- Insulates a motor coil from the iron tooth that it sits on, and holds the wire while it is wound.
- The tooth is 5 mm wide and 16 mm long. It is 28 mm deep, give or take 0.25 mm, since it is a stack of sheets. The bobbin is pushed on from the tip; the last 0.8 mm at the tip must stay free.
- Neighbouring teeth stand at 14 mm pitch, each with its own coil.
- The coil has 135 turns of wire, 0.54 mm over its enamel, fed from a 310 V drive.
- The winding may reach 100 °C. The whole is later potted in epoxy.
- Needed: 2,400 a year.

Wire space decides the shape. Between flanges 1 mm thick the 15.2 mm bobbin leaves 13.2 mm, enough for 23 turns (12.4 mm). Six nested layers of 23 and 22 turns make 135 and build up about 2.9 mm, so the flanges reach 3.2 mm out. At 13.5 mm wide, neighbours stay 0.5 mm apart.

PBT with 30% glass insulates, stands the heat and moulds into thin walls; the barrel has at least 0.8 mm. Its corners are rounded, so the wire is not bent sharply.

The mould parts along the middle, and the flanges' faces lean 0.8° to let go. A slide forms the bore, which widens from 5.2 x 29.0 mm at the tip to 5.5 x 29.3 mm at the root. That taper frees the slide, and the wide end goes onto the tooth first. The extra length absorbs a thick stack.

CAD program (CadQuery, mm):

```python
"""Bobbin. Centred on its origin. The mould parts at x = 0, and the bore's core draws out upward."""

import math
import cadquery as cq

SIDES = (-1, 1)
TOOTH_W = 5
LAMINATION_T = 0.5
LAMINATIONS = 56
STACK = LAMINATION_T * LAMINATIONS  # stacked to height under the bonding press, within 0.25, by a sheet more or less
STACK_PLAY = 0.4  # added at each end of a bobbin's bore, which makes it 29 long
BOBBIN_H, BOBBIN_WALL, BOBBIN_PLAY, BOBBIN_FLANGE, BOBBIN_TAPER = 15.2, 0.8, 0.1, 1, 0.15
BOBBIN_DRAFT, BOBBIN_REACH = 0.8, 3.2
BARREL_R = BOBBIN_PLAY + BOBBIN_TAPER + BOBBIN_WALL


def round_tooth(distance):
    """Length, width and corner radius of the outline at a distance round a tooth."""
    return TOOTH_W + 2 * distance, STACK + 2 * (STACK_PLAY + distance), distance


def rounded_rect(length, width, radius):
    return cq.Sketch().rect(length, width).vertices().fillet(radius)


def bobbin_bore():
    sections = [
        rounded_rect(*round_tooth(play)).moved(cq.Location(cq.Vector(0, 0, s * BOBBIN_H / 2)))
        for s, play in zip(SIDES, (BOBBIN_PLAY, BOBBIN_PLAY + BOBBIN_TAPER))
    ]
    return cq.Workplane("XY").placeSketch(*sections).loft()


flange, bore = round_tooth(BARREL_R + BOBBIN_REACH), bobbin_bore()
reach, top = flange[0] / 2, BOBBIN_H / 2
under, lean = top - BOBBIN_FLANGE, reach * math.tan(math.radians(BOBBIN_DRAFT))
outline = cq.Workplane("XY").placeSketch(rounded_rect(*flange)).extrude(BOBBIN_H)
barrel = cq.Workplane("XY").placeSketch(rounded_rect(*round_tooth(BARREL_R))).extrude(top - BOBBIN_FLANGE / 2)
bobbin = (
    cq.Workplane("XZ")
    .polyline([(0, under), (reach, under + lean), (reach, top - lean), (0, top), (-reach, top - lean), (-reach, under + lean)])
    .close()
    .extrude(STACK, both=True)
    .intersect(outline)
    .union(barrel)
    .mirror("XY", union=True)
    .cut(bore)
)

result = bobbin
```
